Three 220 V motors and their cables stand on a robot's forearm and need a cover. Origin: elbow axis, forearm top; x runs toward the tool.

The forearm's top is 144 wide and starts at x -78; the next cover starts at x 279. M3 threads lie at x -58 and 258, y ±64.

Inside, one motor reaches z 155 between x 165 and 246, with plugs out to y 54. Another reaches z 143 between x 93 and 154. A stand has its top at z 153.4. On it, a conduit fitting Ø48 rises on the elbow axis. With the arm straight it leads away to the rear; as the elbow bends, it swivels up to 150° either way. Connectors between x 37 and 71, y ±36, must stay in reach from above. A steel plate 62 wide hangs from the stand's rear and stays there when the cover comes off. Its outer face leans from x -42.7 at z 150 to x -65.7 at z 1.

The cover must come off upward with the conduit still connected. Stay below z 200. It must resist flame, and scratches mustn't show another colour. 5 to 40 °C, 400 a year.

The conduit stays connected, so the cover can't be a closed box. A well round the fitting runs out into a slot down the back, 51 mm wide at the top and 56 mm at the foot. With the arm straight, the cover then lifts straight off past the conduit. The steel plate closes the slot from within, so that no finger reaches the motors' cables: it lies 0.6 mm inside the back wall, and up to 6 mm inside the rim at the foot, which is still too narrow for a finger. It overlaps the slot's edges by 2.8 mm a side at the foot and 5.5 mm at the top. The well's edge lies 0.5 mm above the stand, and the connectors sit sunk in it.

Moulded ABS V0 gives the flame rating, the colour and the shape in one piece. Walls are 3 mm with 1° draft, but 2.4 mm round the well and 1.8 mm round the screws' notches, and inner corners at the rim are rounded by 1.5 mm.

The side panels stand out by 5 mm, which makes room for the motor's plugs at y 54. The rim is 343 x 139 mm, with a notch and a 3.5 mm seat for each screw.

The front holes are Ø3.6. The rear ones are slots 4.4 mm long. Over the 316 mm between them, ABS moves about 0.4 mm against aluminium for 20 K, and mouldings vary in length too.

CAD program (CadQuery, mm):

```python
"""Motor cover."""

import math
import cadquery as cq


def tan(angle):
    return math.tan(math.radians(angle))


def mirrored(half):
    """A closed outline from its +y half, given counter-clockwise."""
    return [*half, *[(x, -y, *r) for x, y, *r in reversed(half) if y]]


def rectangle(x0, x1, width, r=0):
    return mirrored([(x1, width / 2, r), (x0, width / 2, r)])


HEAVY = 3.42
FORE_X0 = -78
STAND_H = 150
RIM_H, RIM_SEAT, RIM_NOTCH = 12, 3.5, 7
COVER_FILLET = 1.5  # in the corners between their walls
HOOD_WALL, HOOD_HALF, HOOD_EDGE, HOOD_DRAFT, HOOD_RAISE = 3, 59, 9, 1, 5
HOOD_SPINE = [(-71, -10), (263, -10), (257, 187, 34), (-45, 159, 14)]
HOOD_PANEL = [(-50, -8), (250, -8), (244, 176, 26), (-20, 143, 22)]
HOOD_PANEL_FACE = [(-39, -8), (243, -8), (237, 166, 18), (-10, 132, 14)]
HOOD_RIM = rectangle(-74, 269, 139, 7)
HOOD_SCREWS = [(x, side * 64, side * 90) for x in (-58, 258) for side in (-1, 1)]  # x, y, the way its notch opens
HOOD_HOLE, HOOD_HOLE_L = 3.6, 4.4  # ISO 273 coarse; the rear two are slots, which take up the scatter of the moulding's length
HOOD_SLOT_W, HOOD_WELL_Z = 50, STAND_H + HEAVY + 0.5  # the well runs out into a slot down the back, so that the cover lifts off past the conduit
HOOD_WELL = mirrored([(74, 37.5, 5), (33, 37.5, 5), (24, HOOD_SLOT_W / 2, 8), (-60, HOOD_SLOT_W / 2)])  # round the conduit fitting and the sunk connectors


def legs(points, k):
    here = cq.Vector(*points[k][:2])
    back = cq.Vector(*points[k - 1][:2]) - here
    on = cq.Vector(*points[(k + 1) % len(points)][:2]) - here
    return here, back.normalized(), on.normalized()


def blends(points):
    """For each corner (x, y) or (x, y, radius): its point, or the start, middle and end of its arc."""
    out = []
    for k, point in enumerate(points):
        here, back, on = legs(points, k)
        r, half = sum(point[2:]), back.getAngle(on) / 2
        out.append([here + back * (r / math.tan(half)), here + (back + on).normalized() * (r / math.sin(half) - r), here + on * (r / math.tan(half))] if r else [here])
    return out


def inset(points, wall):
    """A counter-clockwise outline moved inward by wall."""
    out = []
    for k, point in enumerate(points):
        here, back, on = legs(points, k)
        convex = math.copysign(1, on.cross(back).z)
        moved = here + (back + on).normalized() * (convex * wall / math.sin(back.getAngle(on) / 2))
        out.append((moved.x, moved.y, max(point[2] - convex * wall, 0.5) if sum(point[2:]) else 0))
    return out


def outline(points, workplane):
    """A closed wire through corners, rounded where they give a radius."""
    parts = blends(points)
    wire = workplane.moveTo(parts[0][0].x, parts[0][0].y)
    for k, part in enumerate(parts):
        if k:
            wire = wire.lineTo(part[0].x, part[0].y)
        if len(part) == 3:
            wire = wire.threePointArc((part[1].x, part[1].y), (part[2].x, part[2].y))
    return wire.close()


def level(z):
    return cq.Workplane("XY", origin=(0, 0, z))


def loft(*sections):
    return cq.Workplane(obj=cq.Solid.makeLoft([s.val() for s in sections], True))


def tapered(points, z0, z1, draft):
    """An outline that shrinks by its draft on the way from z0 to z1."""
    return loft(outline(points, level(z0)), outline(inset(points, abs(z1 - z0) * tan(draft)), level(z1)))


def below(z):
    """A block that takes in all of the cover under a height."""
    return cq.Workplane("XY", origin=(100, 0, -20)).rect(400, 200).extrude(z + 20)


def sharp_edges(body, angle=45):
    """The edges at which a body's surface turns by more than an angle."""
    shape, out = body.val(), []
    for edge in shape.Edges():
        middle = edge.positionAt(0.5)
        normals = [face.normalAt(middle) for face in edge.ancestors(shape, "Face").Faces()]
        if normals[0].getAngle(normals[-1]) > math.radians(angle):
            out.append(edge)
    return out


def flank(half, draft):
    """The plane of a cover's +y side, leaning in by its draft."""
    return cq.Workplane(cq.Plane((0, half, 0), (1, 0, 0), (0, -1, -tan(draft))))


def spine(profile, half, draft, edge, wall):
    low, high = half - wall + 20 * tan(draft), half - wall - 200 * tan(draft)
    sides = (
        cq.Workplane("YZ")
        .polyline([(low, -20), (high, 200), (-high, 200), (-low, -20)])
        .close()
        .extrude(300, both=True)
    )
    return (
        outline(inset(profile, wall), cq.Workplane("XZ"))
        .extrude(half + 5, both=True)
        .intersect(sides)
        .faces("<Y or >Y")
        .edges()
        .filter(lambda e: e.Center().z > 5)
        .fillet(edge - wall)
    )


def cheek(root, root_plane, face, face_plane, edge):
    """A raised side panel with bevelled flanks."""
    return (
        loft(outline(root, root_plane), outline(face, face_plane))
        .faces(">Y")
        .edges()
        .filter(lambda e: e.Center().z > 5)
        .fillet(edge)
    )


def rim(points, screws, wall):
    """A cover's stepped foot, with a notch and a seat for each screw."""
    body = tapered(inset(points, wall), 0, RIM_H - wall, 4)
    if not wall:
        body = body.faces(">Z").edges().chamfer(1.5)
    notch = inset(rectangle(-RIM_NOTCH / 2, 15, RIM_NOTCH, 3), -wall * 0.6)
    low = -1 if wall else RIM_SEAT
    cutter = loft(outline(notch, level(low)), outline(inset(notch, -0.3), level(RIM_H + 1)))
    for x, y, way in screws:
        body = body.cut(cutter.rotate((0, 0, 0), (0, 0, 1), way).translate((x, y, 0)))
    if wall:
        body = body.newObject([e for e in sharp_edges(body) if e.Center().z > 1]).fillet(COVER_FILLET)
    return body


def hood_body(wall):
    """The motor cover's outer body, or with its wall the room inside."""
    panel = cheek(
        inset(HOOD_PANEL, wall * 0.3 - 1),
        flank(HOOD_HALF - wall - 0.5, HOOD_DRAFT),
        inset(HOOD_PANEL_FACE, wall * 0.3),
        flank(HOOD_HALF + HOOD_RAISE - wall, HOOD_DRAFT),
        8 - wall,
    )
    body = (
        spine(HOOD_SPINE, HOOD_HALF, HOOD_DRAFT, HOOD_EDGE, wall)
        .union(panel)
        .union(panel.mirror("XZ"))
        .union(rim(HOOD_RIM, HOOD_SCREWS, wall))
        .cut(below(0))
        .cut(tapered(inset(HOOD_WELL, -wall * 0.8), HOOD_WELL_Z, HOOD_WELL_Z + 30, -2))
    )
    if wall:  # rounds the root of the well's lip
        lower = body.intersect(below(HOOD_WELL_Z))
        upper = body.cut(below(HOOD_WELL_Z))
        lip = [e for e in sharp_edges(upper) if e.Center().z > HOOD_WELL_Z + 1]
        body = upper.newObject(lip).fillet(COVER_FILLET).union(lower)
    return body


foot = HOOD_SLOT_W + 1 + 2 * HOOD_WELL_Z * tan(HOOD_DRAFT)
holes = cq.Workplane("XY").pushPoints([(x, y) for x, y, _ in HOOD_SCREWS[2:]]).circle(HOOD_HOLE / 2).extrude(RIM_SEAT)
slots = cq.Workplane("XY").pushPoints([(x, y) for x, y, _ in HOOD_SCREWS[:2]]).slot2D(HOOD_HOLE_L, HOOD_HOLE).extrude(RIM_SEAT)

result = (
    hood_body(0)
    .cut(hood_body(HOOD_WALL))
    .cut(holes)
    .cut(slots)
    .cut(tapered(rectangle(FORE_X0 - 10, -20, foot), 0, HOOD_WELL_Z, HOOD_DRAFT))
)
```
